This jaw is one of two that close on a moulding's sprue, 3 to 9 mm thick. Take the pivot axis as datum, x outward and z up, with the jaw open and its tip down.

It turns on a 3 m6 dowel in a slot 8.2 mm wide. A piston with a flat 8 mm crown, centred at z = 15, touches it at x = -1.5 and pushes outward with up to 90 N. The body stops the tail at x = 0, z = 8 to 10. Above that, the tail may enter the mouth of the piston's 12 mm bore.

Sixteen degrees of swing must bring the grip face onto the centre plane, x = -10.5. Two degrees later a body face at z = -10.1, 1.8 mm either side of that plane, must stop it.

A 5.8 mm ball at x = 0.8, z = -5.8 pushes outward with 24 to 34 N. The 6 mm spring behind it stays level.

Grip: 25 N, 25 mm below the pivot. Tip: at least 33 mm below. Mass: under 10 g. Life: 3 million cycles. Yearly need: 3,000.

A light jaw that takes millions of blows calls for 7075-T6. It is milled from flat bar to 8 mm thick, which leaves 0.2 mm of play in the slot.

The tail carries a cam of 5 mm radius, centred 16 mm above the pivot. Its contact with the crown then stays within 1 mm of the piston's axis over the whole swing. At 90 N the tail's root, 8 x 4.5 mm, sees 90 × 12 × 6/(8 × 4.5²), about 40 MPa.

The grip face stands 16 degrees off the centre plane when open and 10.5 mm from the pivot, so it closes flat on that plane. It runs 25.5 mm from the heel to the tip, 36 mm along from the pivot. Crossed V grooves 0.3 mm deep grip the sprue.

The ball rocks in a 6 mm seat. A 6.4 x 8.2 mm pocket gives the level spring room as the jaw tilts. It leaves side walls of only 0.8 mm, so the neck is about 9 mm deep there.

The model, in CadQuery:

```python
"""Jaw."""

import cadquery as cq
from math import cos, radians, sin, sqrt, tan

EDGE_BREAK = 0.2
LEAD_IN = 0.3  # at both ends of the pivot hole
FLOOR_X = 10.5
PIVOT_X = 10.5
JAW_HOLE_D = 3.03
JAW_T = 8
SWING = 16  # from open until the grip face lies in the centre plane
TIP_REACH, GRIP_L, TIP_W = 36, 25.5, 5.3
KNEE = (4.5, 4)  # (x, z) of the crease in the jaw's back
TAIL_END = (1.7, 19)  # (x, z) of the tail's outer corner
CORNER_R = 0.4  # at both ends of the jaw's back
HUB_R, JAW_FILLET_R = 3.5, 3
NECK_X, NECK_ANGLE = 4.5, 30  # deep neck round the spring's pocket: its distance from the grip face, and its slope from the hub
CAM_R, CAM_Z = 5, 16  # rounded pad of the tail, which bears on the piston
TOOTH_PITCH, TOOTH_DEPTH, TOOTH_SLANT = 1.2, 0.3, 45  # crossed 90 degree grooves; the pitch is along the jaw
TOOTH_GROOVES = 29  # each way
SOCKET_D, SOCKET_X, SPRING_ARM = 6, 0.7, 5.8  # greased ball seat for a spring guide; it swings level within 0.07
POCKET_W, POCKET_L, POCKET_ARM, POCKET_X = 6.4, 8.2, 6.5, 2.1  # room for the spring's end through the whole swing
PISTON_L = 8.8
PISTON_HOME = 0.2  # off the centre plane, so that the tails reach their stops before the pistons meet
NECK_START = (PIVOT_X - NECK_X) / tan(radians(NECK_ANGLE)) - HUB_R / sin(radians(NECK_ANGLE))
CAM_X = PISTON_HOME + PISTON_L + CAM_R - PIVOT_X


def on_finger(behind, along):
    """(x, z) on the jaw, so far behind the grip face and so far along it from the pivot."""
    across, a = behind - PIVOT_X, radians(SWING)
    return across * cos(a) + along * sin(a), across * sin(a) - along * cos(a)


tail_x, heel = FLOOR_X - PIVOT_X, TIP_REACH - GRIP_L
off_hub = on_finger(PIVOT_X - HUB_R * cos(radians(NECK_ANGLE)), -HUB_R * sin(radians(NECK_ANGLE)))
neck, throat = on_finger(NECK_X, NECK_START), on_finger(NECK_X, heel)
cam_foot = (tail_x, CAM_Z - sqrt(CAM_R**2 - (CAM_X - tail_x) ** 2))
hub_top = (tail_x, HUB_R)
tip_back = on_finger(TIP_W, TIP_REACH)


def jaw_outline():
    """The jaw seen from the front, with its z as the sketch's y."""
    hub_mid = radians(90 + SWING - NECK_ANGLE) / 2
    return (
        cq.Workplane("XZ", origin=(0, JAW_T / 2, 0))
        # Cam, which runs straight on to the tail's end
        .moveTo(*TAIL_END)
        .lineTo(CAM_X - CAM_R, TAIL_END[1])
        .lineTo(CAM_X - CAM_R, CAM_Z)
        .tangentArcPoint(cam_foot, relative=False)
        # Tail, neck and finger, and the hub between them
        .lineTo(*hub_top)
        .threePointArc((-HUB_R * sin(hub_mid), HUB_R * cos(hub_mid)), off_hub)
        .lineTo(*neck)
        .lineTo(*throat)
        .lineTo(*on_finger(0, heel))
        .lineTo(*on_finger(0, TIP_REACH))
        .lineTo(*tip_back)
        .lineTo(*KNEE)
        .close()
    )


def at_corners(*corners):
    """Filter for the edges across the jaw at these (x, z)."""
    return lambda e: any(
        abs(e.Center().x - x) < 0.001 and abs(e.Center().z - z) < 0.001 for x, z in corners
    )


jaw = jaw_outline().extrude(JAW_T)
jaw = jaw.edges("|Y").filter(at_corners(cam_foot, hub_top, neck, throat)).fillet(JAW_FILLET_R)
jaw = jaw.edges("|Y").filter(at_corners(TAIL_END, tip_back)).fillet(CORNER_R)
jaw = jaw.faces("|Y").edges().chamfer(EDGE_BREAK)

# Pivot hole
for side in ("<Y", ">Y"):
    jaw = (
        jaw.faces(side)
        .workplane(origin=(0, 0, 0))
        .cskHole(JAW_HOLE_D, JAW_HOLE_D + 2 * LEAD_IN, 90)
    )

# Spring pocket, with the ball seat in its floor
pocket = (
    cq.Workplane("YZ", origin=(POCKET_X, 0, -POCKET_ARM))
    .slot2D(POCKET_L, POCKET_W, 90)
    .extrude(-PIVOT_X)
)
socket = (
    cq.Workplane("XY")
    .sphere(SOCKET_D / 2)
    .rotate((0, 0, 0), (0, 0, 1), 180)
    .translate((SOCKET_X, 0, -SPRING_ARM))
)
jaw = jaw.cut(pocket).cut(socket)

# Teeth: two crossed sets of V grooves, centred on the grip face
x, z = on_finger(0, TIP_REACH - GRIP_L / 2)
swing = radians(SWING)
inward = cq.Vector(cos(swing), 0, sin(swing))
half = TOOTH_DEPTH + 0.05  # the V stands a little out of the face
for slant in (radians(TOOTH_SLANT), -radians(TOOTH_SLANT)):
    across = cq.Vector(sin(swing) * cos(slant), sin(slant), -cos(swing) * cos(slant))
    plane = cq.Plane(origin=(x, 0, z), xDir=across, normal=across.cross(inward))
    grooves = cq.Workplane(plane).workplane(offset=-GRIP_L)
    for i in range(TOOTH_GROOVES):
        u = (i - (TOOTH_GROOVES - 1) / 2) * TOOTH_PITCH * cos(slant)
        grooves = (
            grooves.moveTo(u, TOOTH_DEPTH)
            .lineTo(u - half, TOOTH_DEPTH - half)
            .lineTo(u + half, TOOTH_DEPTH - half)
            .close()
        )
    jaw = jaw.cut(grooves.extrude(2 * GRIP_L))

result = jaw
```
